The first gear of a small servo sits on the motor's shaft and drives a wheel at 6:1.

- Wheel: 42 teeth, module 0.3, pressure angle 20 degrees, profile shift -0.6, 0.8 mm wide. Its axis is 7.35 mm from the motor's.
- Shaft: 1 mm, knurled. It ends 0.15 mm above the wheel's upper face.
- Room: a round space 3.6 mm across, from 0.55 mm below the wheel's underside to 1.9 mm above it.
- Torque: 2.8 mN m when stalled.
- Speed: up to 35,000 rpm, greased.
- The wheel can float 0.15 mm endwise and must stay fully in mesh.
- Our finest hob is module 0.3.
- Number: 50,000 a year.

A 6:1 ratio against 42 teeth leaves seven teeth. So few would be undercut: the shift must be at least (17 - 7) / 17 = 0.59. I use 0.6, which also cancels the wheel's shift and keeps the centres at 7.35 mm.

With that shift, full-height teeth would come to a point. I take 0.06 mm off each tip, which leaves a small land and a diameter of 2.94 mm, clear of the room's wall by 0.33 mm.

The pinion is 1.2 mm long, so the 0.8 mm wheel stays covered as it floats. A 0.95 mm bore grips the knurl and leaves 0.38 mm under the tooth roots.

It is turned and hobbed from 42CrMo4 bar bought tempered, which needs no hardening afterwards.

CAD program (build123d, mm):

```python
"""Motor pinion."""

import math
from collections import namedtuple
from build123d import *

Gear = namedtuple("Gear", "module teeth shift topped thinned")
PRESSURE_ANGLE = 20
MOTOR_PINION = Gear(0.3, 7, 0.6, 0.2, 0.07)
ROOT_FILLET = 0.35  # modules
MOTOR_PINION_L = 1.2
MOTOR_PINION_BORE = 0.95  # tight on the knurled shaft


def pitch_d(gear):
    return gear.module * gear.teeth


def tip_d(gear):
    return gear.module * (gear.teeth + 2 + 2 * gear.shift - 2 * gear.topped)


def root_d(gear):
    return gear.module * (gear.teeth - 2.5 + 2 * gear.shift)


UP = (Align.CENTER, Align.CENTER, Align.MIN)


def level(z):
    return Plane.XY.offset(z)


def flank(gear, thinning):
    """One flank as radii and half angles, from the root fillet to the tip."""
    pressure = math.radians(PRESSURE_ANGLE)
    base, root, tip = pitch_d(gear) / 2 * math.cos(pressure), root_d(gear) / 2, tip_d(gear) / 2
    half = (math.pi / 2 + 2 * gear.shift * math.tan(pressure) - thinning / gear.module) / gear.teeth + math.tan(pressure) - pressure
    first, last = (math.sqrt(max((r / base) ** 2 - 1, 0)) for r in (root + ROOT_FILLET * gear.module, tip))
    rolls = [first + (last - first) * k / 4 for k in range(5)]
    return [(base * math.hypot(1, roll), half - roll + math.atan(roll)) for roll in rolls]


def gear_outline(gear, z, thinner=0):
    """Involute teeth, the first on +x."""
    points = flank(gear, gear.thinned * gear.module + thinner)
    root, pitch = root_d(gear) / 2, 2 * math.pi / gear.teeth
    polar = lambda r, angle: (r * math.cos(angle), r * math.sin(angle))
    (start, foot), (tip, land) = points[0], points[-1]
    toe = foot + (pitch / 2 - foot) * 2 / 3
    edges = []
    for middle in (k * pitch for k in range(gear.teeth)):
        for side in (-1, 1):
            edges.append(Edge.make_spline([Vector(polar(r, middle + side * angle)) for r, angle in points]))
            edges.append(Edge.make_bezier(*(polar(r, middle + side * angle) for r, angle in ((start, foot), (root, foot), (root, toe)))))
        edges.append(Edge.make_three_point_arc(polar(tip, middle - land), polar(tip, middle), polar(tip, middle + land)))
        edges.append(Edge.make_three_point_arc(polar(root, middle + toe), polar(root, middle + pitch / 2), polar(root, middle + pitch - toe)))
    with BuildSketch(level(z)) as outline:
        add(Face(Wire(edges)))
    return outline.sketch


with BuildPart() as pinion:
    extrude(gear_outline(MOTOR_PINION, 0), MOTOR_PINION_L)
    Cylinder(MOTOR_PINION_BORE / 2, MOTOR_PINION_L, align=UP, mode=Mode.SUBTRACT)

result = pinion.part
```
